An action camera of 160 g rides above a quadcopter's nose on this mount and presses down with 10 N in hard flight. The mount stands on a flat deck and is held by four M3 screws on a 32.5 mm square. The camera's foot has two fingers about 3 mm thick, 6.2 mm between centres and rounded to 7.5 mm radius about an M5 thumb screw. That screw runs across the aircraft, has an 18 mm shank and a collar under 10.5 mm wide, and turns in a loose hexagon nut 8 mm across flats and 4 mm thick. The pilot sets the tilt by hand, and the mount should give in a crash without breaking. Production is 1,500 a year.

To bend in a crash and recover, the mount is TPU, injection moulded in one piece.

Three prongs take the two fingers in gaps of 3.2 mm. The middle prong is 3 mm thick and the outer ones 6.3 mm, because they house the hardware. One has a hexagon pocket, 7.8 mm across flats, that grips the 8 mm nut. The other has a 10.5 mm counterbore for the screw's collar. Both are 4.2 mm deep, which leaves 13.6 mm between their floors, so an 18 mm shank fills the nut. Two slides in the mould form these side features.

The screw axis is 11 mm above the deck, and the gap floors are dished to 7.8 mm radius, so the fingers can turn. The base is 3 mm thick, with a rounded ear at each screw and hollow sides between. The ears are soft, so their screws take only 0.1 N m, with thread locker.

The part in CadQuery (millimetres):

```python
"""Camera mount. It stands on the deck at z = 0, with the aircraft's nose toward -y and its left toward +x."""

import math
import cadquery as cq

M3_HOLE = 3.1
GRIP = 0.2  # by which a soft piece is tight on its seat
DRAFT = 0.6
LEAN = math.tan(math.radians(DRAFT))
MOUNT_PITCH = 32.5
BASE_T, BASE_EAR_R, BASE_WAIST_R, BASE_EDGE_R = 3, 4, 35, 0.6
PRONGS_W, PRONG_R, PRONG_T, FINGER_GAP = 22, 7.5, 3, 3.2
PRONG_DRAFT = 1
PRONG_LEAN = math.tan(math.radians(PRONG_DRAFT))
FINGER_R = 7.8  # the gaps' floors are dished to clear the fingers
PRONG_AXIS = (-7.3, 11)  # y from the base's middle, height over the deck
PRONG_HEEL, GAP_FLOOR = 10.5, 6
PRONG_EDGE_R, PRONG_ROOT_R = 0.8, 0.9
THUMB_HOLE, NUT_AF = 5.2, 8 - GRIP  # the pocket grips an M5 nut, DIN 934
NUT_DEPTH = 4.2
NUT_LEAD = 0.4
THUMB_SEAT_D = 10.5  # for the thumb screw's collar, as deep as the nut's pocket, so that the usual 18 mm shank fills the nut
ON_BASE = (True, True, False)


def mount_base():
    """Four ears round the screws, with hollow sides between them."""
    ear = cq.Vector(MOUNT_PITCH / 2, MOUNT_PITCH / 2)
    hollow = cq.Vector(ear.x + math.sqrt((BASE_WAIST_R + BASE_EAR_R) ** 2 - ear.y**2), 0)
    touch = ear + (hollow - ear).normalized() * BASE_EAR_R
    crown = ear + ear.normalized() * BASE_EAR_R
    quarter = [(hollow.x - BASE_WAIST_R, 0), (touch.x, touch.y), (crown.x, crown.y), (touch.y, touch.x)]
    base = cq.Workplane("XY").moveTo(touch.x, -touch.y)
    for c, s in ((1, 0), (0, 1), (-1, 0), (0, -1)):
        waist, meet, tip, end = [(c * x - s * y, s * x + c * y) for x, y in quarter]
        base = base.threePointArc(waist, meet).threePointArc(tip, end)
    return base.close()


def prong_profile():
    """The prongs from the side: round over the thumb screw, and sloping down to the heel."""
    y, z = PRONG_AXIS
    run, drop = PRONG_HEEL - y, BASE_T - z
    angle = math.atan2(drop, run) + math.acos(PRONG_R / math.hypot(run, drop))
    back = (y + PRONG_R * math.cos(angle), z + PRONG_R * math.sin(angle))
    draft = math.radians(PRONG_DRAFT)
    front = (y - PRONG_R * math.cos(draft), z + PRONG_R * math.sin(draft))
    toe = (front[0] - (front[1] - BASE_T) * PRONG_LEAN, BASE_T)
    return (
        cq.Workplane("YZ")
        .moveTo(*front)
        .lineTo(*toe)
        .lineTo(PRONG_HEEL, BASE_T)
        .lineTo(*back)
        .threePointArc((y, z + PRONG_R), front)
        .close()
    )


def hexagon(af):
    """The corners of a hexagon of this width over its flats, with one corner straight up."""
    radius = af / math.sqrt(3)
    angles = [math.radians(a) for a in range(30, 390, 60)]
    return [(radius * math.cos(a), radius * math.sin(a)) for a in angles]


def nut_room(start, end, start_af, end_af):
    """A hexagonal room along the thumb screw, from one x to another."""
    return (
        cq.Workplane("YZ", origin=(start, *PRONG_AXIS))
        .polyline(hexagon(start_af))
        .close()
        .workplane(offset=end - start)
        .polyline(hexagon(end_af))
        .close()
        .loft()
    )


def thumb_screw_room(reach=PRONGS_W):
    """The cross hole, and the pocket for the M5 nut in the left prong."""
    face = PRONGS_W / 2
    hole = cq.Workplane("YZ", origin=(-reach, *PRONG_AXIS)).circle(THUMB_HOLE / 2).extrude(2 * reach)
    pocket = nut_room(face - NUT_DEPTH, face + 1, NUT_AF, NUT_AF + 2 * (NUT_DEPTH + 1) * LEAN)
    lead = nut_room(face - NUT_LEAD, face + 1, NUT_AF, NUT_AF + 2 * (NUT_LEAD + 1))
    return hole.union(pocket).union(lead)


def thumb_screw_seat():
    """The counterbore in the right prong, with its draft and lead-in."""
    face, floor, radius = -PRONGS_W / 2, NUT_DEPTH - PRONGS_W / 2, THUMB_SEAT_D / 2
    mouth = radius + (NUT_DEPTH - NUT_LEAD) * LEAN
    return (
        cq.Workplane("XY", origin=(0, *PRONG_AXIS))
        .polyline(
            [
                (floor, 0),
                (floor, radius),
                (face + NUT_LEAD, mouth),
                (face - NUT_LEAD, mouth + 2 * NUT_LEAD),
                (face - 1, mouth + 2 * NUT_LEAD),
                (face - 1, 0),
            ]
        )
        .close()
        .revolve(360, (0, 0, 0), (1, 0, 0))
    )


def tapered_bar(foot, top):
    """A bar along y, from the deck to the cuts' height, with these widths at its foot and top."""
    return (
        cq.Workplane("XZ")
        .polyline([(-foot / 2, 0), (foot / 2, 0), (top / 2, height), (-top / 2, height)])
        .close()
        .extrude(MOUNT_PITCH, both=True)
    )


height = PRONG_AXIS[1] + PRONG_R + 1  # of the cuts
above = height - PRONG_AXIS[1]

mount = (
    prong_profile()
    .extrude(PRONGS_W, both=True)
    .intersect(tapered_bar(PRONGS_W + 2 * PRONG_AXIS[1] * PRONG_LEAN, PRONGS_W - 2 * above * PRONG_LEAN))
)
mount = mount.faces("<X or >X").edges("not <Z").fillet(PRONG_EDGE_R)
mount = mount.union(cq.Workplane("XY").box(2 * MOUNT_PITCH, 2 * MOUNT_PITCH, BASE_T, centered=ON_BASE))
mount = mount.newObject(mount.faces("+Z").val().innerWires()[0].Edges()).fillet(PRONG_ROOT_R)
mount = mount.intersect(mount_base().extrude(height))
mount = mount.newObject(mount.faces("+Z").val().outerWire().Edges()).fillet(BASE_EDGE_R)

# gaps for the fingers, true to size at the screw
gap = tapered_bar(FINGER_GAP - 2 * PRONG_AXIS[1] * LEAN, FINGER_GAP + 2 * above * LEAN)
gap_x = (PRONG_T + FINGER_GAP) / 2
finger_room = (
    cq.Workplane("XY", origin=(0, 0, GAP_FLOOR))
    .box(2 * PRONGS_W, MOUNT_PITCH, height, centered=ON_BASE)
    .union(cq.Workplane("YZ", origin=(-PRONGS_W, *PRONG_AXIS)).circle(FINGER_R).extrude(2 * PRONGS_W))
)
for x in (-gap_x, gap_x):
    mount = mount.cut(gap.translate((x, 0, 0)).intersect(finger_room))

mount = mount.cut(thumb_screw_room()).cut(thumb_screw_seat())
mount = mount.cut(
    cq.Workplane("XY").rarray(MOUNT_PITCH, MOUNT_PITCH, 2, 2).circle(M3_HOLE / 2).extrude(height)
)

result = mount
```
